The rear of a robot's lifting platform must be closed to fingers and dirt at every height. Distances are from the platform's middle, heights from its underside when fully raised; it sinks 60 mm from there.
- Platform: 12 mm thick. At each side, 195.5 mm out, it has a flat seat with two M4 threads, 156 and 170 mm back and 6 mm up.
- Fixed wall: rear face 185 mm back, reaching 194 mm to each side, top edge 14 mm below the raised platform's underside.
- Fixed cover: its edge is 190 mm back, its top 38 mm below the raised platform's underside.
- A disc turns above, its underside 49 mm up.
- Curved panels close the sides and are fitted afterwards, outside the seats.
- In plain view in a clean room, wiped with disinfectant and sometimes knocked by carts.
- One a robot, 200 a year.

The panel has to slide in the 5 mm between wall and cover, so it must be thin and flat. Sheet of 1.5 mm, with its faces 186.5 and 188 mm back, leaves 1.5 mm to the wall and 2 mm to the cover.

It is 73 mm high. The top stays 3 mm under the turning disc. The bottom hangs 27 mm below the platform, so even fully raised it overlaps the wall by 13 mm and no slot opens above the wall.

But the raised panel ends 11 mm above the cover, so with a bare cover it would miss the need: a fingertip would fit under its edge, 3 mm deep, and be sheared against the cover when the platform sinks. The panel can't hang lower, as it already comes down to 2 mm above the lift's links. So the cover's designer is asked for a soft rubber lip on top of the cover, along this edge, 14 mm high and 3 mm thick. It overlaps the raised panel by 3 mm and leaves the 2 mm between panel and cover free. Even pushed in against the wall, it fills the 3 mm under the panel's edge and keeps a fingertip out. A stiff lip would trap fingers under the disc, which sinks to 27 mm above the cover. Until the cover has the soft lip, the need is missed, and the panel isn't released for making.

Both ends are bent forward by 38 mm onto the platform's side seats. The bends stiffen only the short ends: the long edges are free over 391 mm, and a push of 5 to 20 N at the middle bends the panel onto the wall. The four screws go in from the sides, where the curved panels later hide them. The face has no holes and wipes clean.

Stainless 304, brushed and passivated, has no paint to chip when a cart knocks it. Laser cutting and two bends need no tool of their own.

The model, in build123d:

```python
"""Rear apron. y points to the robot's rear; z = 0 is the floor, and the raised platform's underside is at z = 321."""

from build123d import *

SHROUD_R, APRON_Y, APRON_Z, SHROUD_T = 273, 188, (294, 367), 1.5
SHROUD_SCREW_A = (-30, 0, 30)
APRON_X = 197
APRON_FLANGE, APRON_SCREW_Y = 38, (156, 170)  # each end is bent forward and screwed to the platform
PLATFORM_Z = 321
PLATFORM_T = 12
CLEAR = {3: 3.4, 4: 4.5, 5: 5.5, 6: 6.6, 8: 9, 10: 11}
X = (1, 0, 0)
Y = (0, 1, 0)
BOTH = (1, -1)


def aim(at, z_dir, x_dir=None):
    """The place at a point whose z looks along z_dir."""
    return Location(Plane(at, x_dir=x_dir or (Y if abs(z_dir[0]) == 1 else X), z_dir=z_dir))


def outline(points, mode=Mode.ADD):
    """A polygon that faces up, whichever way its points run."""
    area = sum(a[0] * b[1] - a[1] * b[0] for a, b in zip(points, [*points[1:], points[0]]))
    return Polygon(*(points if area > 0 else points[::-1]), align=None, mode=mode)


def folded(points, thickness, radius):
    """Section of bent sheet: points run along its outside, and the metal lies to their left."""
    path = [Vector(p) for p in points]
    ways = [(b - a).normalized() for a, b in zip(path, path[1:])]
    left = [Vector(-w.Y, w.X) for w in [ways[0], *ways, ways[-1]]]
    other = [p + (m + n) * (thickness / (1 + m.dot(n))) for p, m, n in zip(path, left, left[1:])]
    with BuildSketch() as section:
        outline([(p.X, p.Y) for p in path + other[::-1]])
        for p, q, a, b in zip(path[1:], other[1:], ways, ways[1:]):
            outer, inner = (p, q) if a.cross(b).Z > 0 else (q, p)
            fillet(section.vertices().sort_by_distance(outer)[0], radius + thickness)
            fillet(section.vertices().sort_by_distance(inner)[0], radius)
    return section.sketch


SHROUD_SCREW_Z = PLATFORM_Z + PLATFORM_T / 2


def shroud_screws(inset=0):
    """Places round the platform's edge at z = 0, looking outward: four on this apron's ends, four for a like one at the front, six on the curved side panels."""
    aprons = [aim((s * (APRON_X - inset), end * y, 0), (s, 0, 0)) for end in BOTH for s in BOTH for y in APRON_SCREW_Y]
    return aprons + [Rot(0, 0, side + a) * aim((SHROUD_R - inset, 0, 0), X) for side in (0, 180) for a in SHROUD_SCREW_A]


notches = []

(low, high), tip = APRON_Z, APRON_Y - APRON_FLANGE
with BuildPart() as part:
    with BuildSketch(Plane.XY.offset(low)):
        add(folded([(APRON_X, tip), (APRON_X, APRON_Y), (-APRON_X, APRON_Y), (-APRON_X, tip)], SHROUD_T, SHROUD_T))
    extrude(amount=high - low)
    with Locations(*[Pos(0, 0, SHROUD_SCREW_Z) * place for place in shroud_screws()[:4]]):
        Hole(CLEAR[4] / 2, SHROUD_T)
    for x, width, height in notches:
        with BuildSketch(Plane.XZ.offset(-APRON_Y)):
            with Locations((x, low)):
                RectangleRounded(width, 2 * height, 2)
        extrude(amount=SHROUD_T, mode=Mode.SUBTRACT)

result = part.part
```
